Five small motors in a cleaning robot each drive a gear train through this pinion. It sits on a 2.3 mm shaft with a flat, 2 mm across the flat. At a centre distance of 21 mm it meets a 48-tooth acetal wheel, module 0.7, 20 degrees, 4 mm wide, whose profile is shifted by -0.35 module; the ratio is 4:1. The wheel's face may sit up to 0.2 mm off centre along the shaft. The fastest motor runs at 11,000 rpm, and the strongest gives 10 mN m, or 30 at stall. The cases are closed but get no oil. That makes 500,000 a year.

A ratio of 4:1 against 48 teeth means 12 teeth. Cut plainly, so few teeth would be undercut at the root. I shift the profile out by 0.35 module, which avoids that and matches the wheel's shift, so the centres stay at 21 mm. At stall a tooth carries 0.030 / 0.0042 = 7 N, or about 8 MPa at its root, well within acetal's reach. Acetal runs dry against steel or nylon, but not against itself: on this acetal wheel, at up to 4.8 m/s at the pitch circle and with no oil, an acetal pinion would squeal and wear fast. So the pinion must be moulded in PA66 instead, which also bears 8 MPa with ease; its shape stays as drawn.

The pinion is 5 mm wide, so the 4 mm wheel stays fully in mesh when it sits off centre. The bore is 2.24 mm with a flat at 1.96, a light press on the shaft, and the flat carries the torque. About 2.5 mm of material remains between bore and tooth root. At half a million a year, moulding costs far less for each piece than hobbing.

CAD program (build123d, mm):

```python
"""Motor pinion."""

import math
from build123d import *

DRAFT = 0.6  # degrees, on moulded walls along the pull; teeth, pin holes, seats and low ribs have none
CUT = Mode.SUBTRACT


def polar(r, angle, x=0, y=0):
    return x + r * math.cos(math.radians(angle)), y + r * math.sin(math.radians(angle))


def poly(points, r=0):
    area = sum(a[0] * b[1] - a[1] * b[0] for a, b in zip(points, [*points[1:], points[0]]))
    face = Face(Wire.make_polygon([(x, y, 0) for x, y in (points if area > 0 else points[::-1])]))
    return face.fillet_2d(r, face.vertices()) if r else face


def rect(x0, x1, y0, y1, r=0):
    return poly([(x0, y0), (x1, y0), (x1, y1), (x0, y1)], r)


def disc(d, x=0, y=0):
    return Face(Wire.make_circle(d / 2, Plane((x, y, 0))))


def prism(face, z0, z1, draft=DRAFT, on=Plane.XY):
    """The outline at height z0, extruded to z1; its sides lean in by the draft (out, if that is negative)."""
    way = math.copysign(1, z1 - z0)
    solid = Solid.extrude(face.moved(Pos(0, 0, z0)), (0, 0, z1 - z0))
    if draft:
        walls = [f for f in solid.faces() if abs(f.normal_at().Z) < 0.01]
        solid = solid.draft(walls, Plane((0, 0, z0), z_dir=(0, 0, way)), draft)
    return solid.moved(on.location)


def plate(face, z0, z1, on=Plane.XY):
    return prism(face, z0, z1, 0, on)


MODULE = 0.7
PINION = 12
SHIFT, BACKLASH = 0.35, 0.14
PINION_W = 5
SHAFT_D = 2.3


def teeth(count):
    """An involute gear's outline, with a tooth on +x. Pinions are shifted out and wheels in by the same amount."""
    shift, pitch = SHIFT if count == PINION else -SHIFT, MODULE * count / 2
    base, tip, root = pitch * math.cos(math.radians(20)), pitch + MODULE * (0.9 + shift), pitch - MODULE * (1.2 - shift)
    involute = lambda r: math.tan(math.acos(base / r)) - math.acos(base / r)
    thick = MODULE * (math.pi / 2 + 2 * shift * math.tan(math.radians(20))) - BACKLASH / 2
    half = lambda r: math.degrees(thick / (2 * pitch) + involute(pitch) - involute(max(r, base)))
    radii, edges = (root, root + 0.55 * (tip - root), tip), []
    for k in range(count):
        at, step = k * 360 / count, 360 / count
        edges += [Edge.make_three_point_arc(*[polar(r, at - half(r)) for r in radii]), Edge.make_line(polar(tip, at - half(tip)), polar(tip, at + half(tip))),
                  Edge.make_three_point_arc(*[polar(r, at + half(r)) for r in radii[::-1]]), Edge.make_line(polar(root, at + half(root)), polar(root, at + step - half(root)))]
    return Face(Wire(edges))


def flatted(d, over, flats=1):
    """A shaft's section with one flat, or two."""
    return (disc(d) & rect(-d, d, -over / 2 if flats == 2 else -d, over / 2 if flats == 2 else over - d / 2)).faces()[0]


with BuildPart() as p:
    extrude(teeth(PINION), PINION_W, dir=(0, 0, 1))
    add(plate(flatted(SHAFT_D - 0.06, 1.96), 0, PINION_W), mode=CUT)

result = p.part
```
